Between two equal spur gears in a robot's wrist runs an idler, on a bearing on a fixed stud. Heights are from the faced floor of the gear room.

- Side gears: module 2, 29 teeth, 20° pressure angle, from 9 to 27 mm, one on each side at 58 mm centre distance, all three axes in line. Backlash 0.08 mm in each mesh.
- Bearing: double-row angular contact, 17 x 40 x 17.5 mm, its inner ring from 10 to 27.5 mm. The stud's collar below it is 24 mm across; the washer above it is 24 mm.
- A neighbouring flange reaches under the idler, up to 6 mm. The room's cover is at 37 mm.
- Each mesh passes 1.55 kN at peak, in both directions, at about 1,500 rpm.
- The bearing must stay in the gear when both are lifted off the stud.
- Grease-filled room. 200 a year.

The idler's teeth are loaded on both flanks in every turn, and both meshes push the same way, so the bearing carries 2 × 1.55 = 3.1 kN. The gear is of 16MnCr5, hobbed and case-hardened, with ground flanks and bearing seat.

It has 29 teeth, and its rim is 20 mm wide, 1 mm more than its partners at each side. It starts at 8 mm and so clears the flange below by 2 mm.

The 40 mm bearing sits inside the rim and leaves 6.5 mm of steel under the tooth roots. A lip of 35 mm bore and 2 mm thickness holds the outer ring from below and passes the stud's collar. A snap ring in a 42 mm groove holds it from above.

The groove and the land beyond it need more length than the teeth do. So a hub, 50 mm across and 3 high, stands on top. It is smaller than the 53 mm root circle, which lets the hob run through.

The part in CadQuery (millimetres):

```python
"""Idler gear; z = 0 is its lower face, 8 mm above the faced floor of the gear room."""

import math
import cadquery as cq

EDGE = 0.5  # chamfer of turned corners
JOURNAL = 0.01  # under and round a pressed bearing ring (k5, M7); a ring that slides in sits at size (h5, H7)
BACKLASH = 0.08
MODULE, TEETH = 2, 29


def polar(radius, angle):
    return radius * math.cos(math.radians(angle)), radius * math.sin(math.radians(angle))


BEARING_OUTSIDE, BEARING_WIDTH = 40, 17.5  # B3203
CLIP_GROOVE = 1.6  # of the snap rings


def flank(module, teeth, backlash=BACKLASH):
    """(radius, half the tooth's angle) at the root, base, middle and tip of a 20 degree involute tooth."""
    pitch, pressure = module * teeth / 2, math.radians(20)
    base, root, tip = pitch * math.cos(pressure), pitch - 1.25 * module, pitch + module

    def half(r):
        rolled = math.acos(min(base / r, 1))
        return math.degrees((math.pi * module - backlash) / (4 * pitch) + math.tan(pressure) - pressure - math.tan(rolled) + rolled)

    low = max(base, root + 0.3 * module)
    return [(root, half(low) + math.degrees(0.15 * module / root)), *[(r, half(r)) for r in (low, (low + tip) / 2, tip)]]


SIDE_WIDTH = 18
IDLER_TEETH = SIDE_WIDTH + 2
# the idler holds its bearing between a shoulder and a snap ring
SHOULDER_D, SHOULDER = 35, 2
HUB_D, HUB = 50, 3
CLIP_D = 42
IDLER_SEAT = BEARING_OUTSIDE - JOURNAL

tip_r = MODULE * (TEETH + 2) / 2
hub_r, shoulder_r, seat_r, clip_r = HUB_D / 2, SHOULDER_D / 2, IDLER_SEAT / 2, CLIP_D / 2
top = IDLER_TEETH + HUB
clip_z = SHOULDER + BEARING_WIDTH

# Turned blank, as (radius, z)
blank = (
    cq.Workplane("XZ")
    .polyline([
        (tip_r - EDGE, 0),
        (tip_r, EDGE),
        (tip_r, IDLER_TEETH - EDGE),
        (tip_r - EDGE, IDLER_TEETH),
        (hub_r, IDLER_TEETH),
        (hub_r, top - EDGE),
        (hub_r - EDGE, top),
        (seat_r + EDGE, top),
        (seat_r, top - EDGE),
        (seat_r, clip_z + CLIP_GROOVE),
        (clip_r, clip_z + CLIP_GROOVE),
        (clip_r, clip_z),
        (seat_r, clip_z),
        (seat_r, SHOULDER),
        (shoulder_r + EDGE, SHOULDER),
        (shoulder_r, SHOULDER - EDGE),
        (shoulder_r, EDGE),
        (shoulder_r + EDGE, 0),
    ])
    .close()
    .revolve(360, (0, 0, 0), (0, 1, 0))
)

# Gaps of the spur gear; a tooth stands on +x
step, side = 360 / TEETH, flank(MODULE, TEETH)
near, far = [polar(r, a) for r, a in side], [polar(r, step - a) for r, a in side]
gap = (
    cq.Workplane("XY")
    .moveTo(*far[0])
    .lineTo(*near[0])
    .lineTo(*near[1])
    .threePointArc(near[2], near[3])
    .lineTo(*polar(tip_r + 2, step / 2))
    .lineTo(*far[3])
    .threePointArc(far[2], far[1])
    .close()
    .extrude(IDLER_TEETH)
    .val()
)
gaps = cq.Workplane("XY").polarArray(0, 0, 360, TEETH).eachpoint(lambda loc: gap.moved(loc))

result = blank.cut(gaps)
```
